- Replaceable wire-cutting edge for one plier jaw. An equal one in the other jaw passes it face to face, 0.03 to 0.05 mm away.
- Datum: jaw pin axis; y toward the jaw's tip; x = 0 where the closed jaws meet; z = 0 on the seat.
- Pocket: wall at x = 8.2, end at y = 18.3, with a 3 mm corner radius between them and 0.8 mm at x = 2.4. For x under 2.4 the pocket runs on to y = 20.6. Room above the seat is 3.8 mm, including a screw head 1.3 mm high.
- Screw: M2.5 at (4.8, 14.8). It must not carry the cut.
- The other jaw's hub sweeps up to y = 9.52 as the pliers open 36 degrees.
- Hard wire is cut nearest the pin, soft wire further out. A 400 N squeeze 80 mm behind the pin puts 3.3 kN on wire at y = 9.7.
- Wet hands, oiled now and then. 60,000 a year.

Hard wire dents a soft edge, so this is a mouldable tool steel like O1 at 60 HRC, blackened and kept oiled because it can rust. A small, evenly thick piece in this number suits metal injection moulding, with its flat face down for sintering. Only that face and the bevels are ground.

It is 2.2 mm thick, which leaves room for the screw head. The screw hole is 3.1 mm, so the cutter can be pushed against the wall at x = 8.2 and the end at y = 18.3 before tightening. The end matters too: the hole would let the cutter sit 0.3 mm nearer the pin, where the other hub strikes it. On the wall at x = 8.2, 3.3 kN on about 13 mm² averages some 250 MPa, but the cut lies near the inner end of this contact, at y = 9.6. A 1.8 mm wire centred on y = 10.6 takes 3.0 kN and bears on only some 3 mm of wall, with a peak of about 900 MPa. The jaw's 420 stainless stands that only when hardened, to about 50 HRC.

The inner end stays at y = 9.7 near the centre, 0.18 mm clear of the passing hub. From there to 12.2 the edge is set back to x = -0.45 and ground to 43 degrees for hard wire. Beyond, it stands at x = -1.0 with a keener 37 degrees. A 0.04 mm land remains at the edge.

The model, in CadQuery:

```python
"""Cutter."""

import cadquery as cq

LAND = 0.04  # what grinding leaves of a cutting edge
POCKET = [(2.4, 18.3, 0.8), (8.2, 18.3, 3)]
CUTTER_AT, CUTTER_T, CUTTER_LAND = (4.8, 14.8), 2.2, 1.9
CUTTER_HOLE = 3.1  # wide, so that the cutter is set against its pocket's wall, which takes the cut
CUTTER_EDGES = [(-0.45, 9.7, 12.2), (-1.0, 12.2, 20.4)]  # hard wire and soft wire: x, from y, to y


def bevel(x, y0, y1, reach=10):
    """What the wheel takes off along an edge; the metal rises from LAND towards +x."""
    slope = CUTTER_T / (CUTTER_LAND - x)
    return (
        cq.Workplane("XZ", origin=(x, y1, LAND))
        .polyline([(-1, -slope), (reach, reach * slope), (-1, reach * slope)])
        .close()
        .extrude(y1 - y0)
    )


(notch_x, root, step), (edge_x, _, tip) = CUTTER_EDGES
(inner, top, small), (outer, _, large) = POCKET

# x, y, corner radius
corners = [
    (notch_x, root, 0),
    (3, root, 10),
    (outer, 9, 0.5),
    (outer, top, large),
    (inner, top, small),
    (inner, tip, 0.3),
    (edge_x, tip, 2),
    (edge_x, step, 0),
    (notch_x, step, 0),
]

cutter = (
    cq.Workplane("XY")
    .polyline([(x, y) for x, y, _ in corners])
    .close()
    .moveTo(*CUTTER_AT)
    .circle(CUTTER_HOLE / 2)
    .extrude(CUTTER_T)
)
for x, y, radius in corners:
    if radius:
        cutter = cutter.edges(cq.selectors.NearestToPointSelector((x, y, CUTTER_T / 2))).fillet(radius)

for x, y0, y1 in CUTTER_EDGES:
    cutter = cutter.cut(bevel(x, y0, y1))

result = cutter
```
